This upright stands on a robot's sole and holds the ankle servo. Take the servo's shaft as datum, with x towards the outside of the foot. The case is 22.8 × 12.2 mm, lying on its side with its middle at x = 5.3 mm. Its lugs bear on the back of the upright and take M2 screws 27.8 mm apart. The sole's top face is 19.3 mm below the shaft and offers an M3 screw at x = 5.3 mm, reaching up to 6.4 mm above it, with a 3.2 × 6.3 mm slot centred 9 mm to either side. The foot tilts 90° each way under leg hardware 24.7 mm above the shaft. The servo stalls at 0.18 N m. We need 6,000 a year, for dry rooms.

A servo window and a row of tabs make this a flat job: acrylic sheet, 2.7 mm, cut by laser. The plate is 33 mm wide and centred on the servo case rather than on the shaft, so both lugs get the same support. It rises 11 mm above the shaft. With R5 corners its farthest upper point is 22.8 mm from the shaft, which passes the leg hardware by 1.9 mm.

The window is 23.3 × 12.7 mm. Two 6 mm tabs locate the plate in the sole, and an M3 nut in an 8.5 mm deep T-slot holds it down, with 4.45 mm of acrylic left under the window.

At stall each lug screw takes 0.18 / 0.0278 = 6.5 N. Only 1.15 mm remains between each screw hole and the window, and 1.5 mm outside it, so these screws must not be forced.

The model, in OpenSCAD:

```openscad
// Foot front. Origin on the ankle axis, x outward.

$fn = 96;

T = 2.7;
TAB_LEAD_IN = 0.4;
M3_HOLE = 3.2;
M2_HOLE = 2.2;
NUT_POCKET_W = 5.7;  // for an ISO 4032 M3 nut
NUT_POCKET_H = 2.7;
NUT_SEAT = 2.8;  // from a plate's shoulder to its nut
T_SLOT_DEPTH = 8.5;
SERVO_L = 22.8;
SERVO_W = 12.2;
SERVO_MID = 5.3;  // from the shaft to the middle of the case
SERVO_PITCH = 27.8;
SERVO_WINDOW = [SERVO_L + 0.5, SERVO_W + 0.5];
ANKLE_H = 19.3;  // above the sole
FOOT_W = 33.0;
FOOT_TOP = 11.0;
FOOT_CORNER = 5.0;
FOOT_TAB = 6.0;
FOOT_TAB_AT = 9.0;
eps = 0.01;

// Screw channel and nut pocket, from a shoulder on y = 0 toward +y.
module t_slot(depth = T_SLOT_DEPTH) {
    translate([-M3_HOLE / 2, -eps])
        square([M3_HOLE, depth + eps]);
    translate([-NUT_POCKET_W / 2, NUT_SEAT])
        square([NUT_POCKET_W, NUT_POCKET_H]);
}

// From a shoulder on y = 0 toward -y, with a lead-in at both corners.
module tab(width) {
    polygon([
        [-width / 2, eps],
        [-width / 2, -T + TAB_LEAD_IN],
        [-width / 2 + TAB_LEAD_IN, -T],
        [width / 2 - TAB_LEAD_IN, -T],
        [width / 2, -T + TAB_LEAD_IN],
        [width / 2, eps]
    ]);
}

// Window and lug holes for a servo whose shaft is at the origin, its case toward +x.
module servo_seat() {
    translate([SERVO_MID, 0]) {
        square(SERVO_WINDOW, center = true);
        for (side = [-1, 1])
            translate([side * SERVO_PITCH / 2, 0])
                circle(d = M2_HOLE);
    }
}

// Plate from the sole up, with both top corners rounded.
module plate() {
    hull() {
        translate([SERVO_MID - FOOT_W / 2, -ANKLE_H])
            square([FOOT_W, ANKLE_H + FOOT_TOP - FOOT_CORNER]);
        for (side = [-1, 1])
            translate([SERVO_MID + side * (FOOT_W / 2 - FOOT_CORNER), FOOT_TOP - FOOT_CORNER])
                circle(r = FOOT_CORNER);
    }
}

module upright() {
    linear_extrude(height = T)
        difference() {
            union() {
                plate();
                for (side = [-1, 1])
                    translate([SERVO_MID + side * FOOT_TAB_AT, -ANKLE_H])
                        tab(FOOT_TAB);
            }
            translate([SERVO_MID, -ANKLE_H])
                t_slot();
            servo_seat();
        }
}

upright();
```
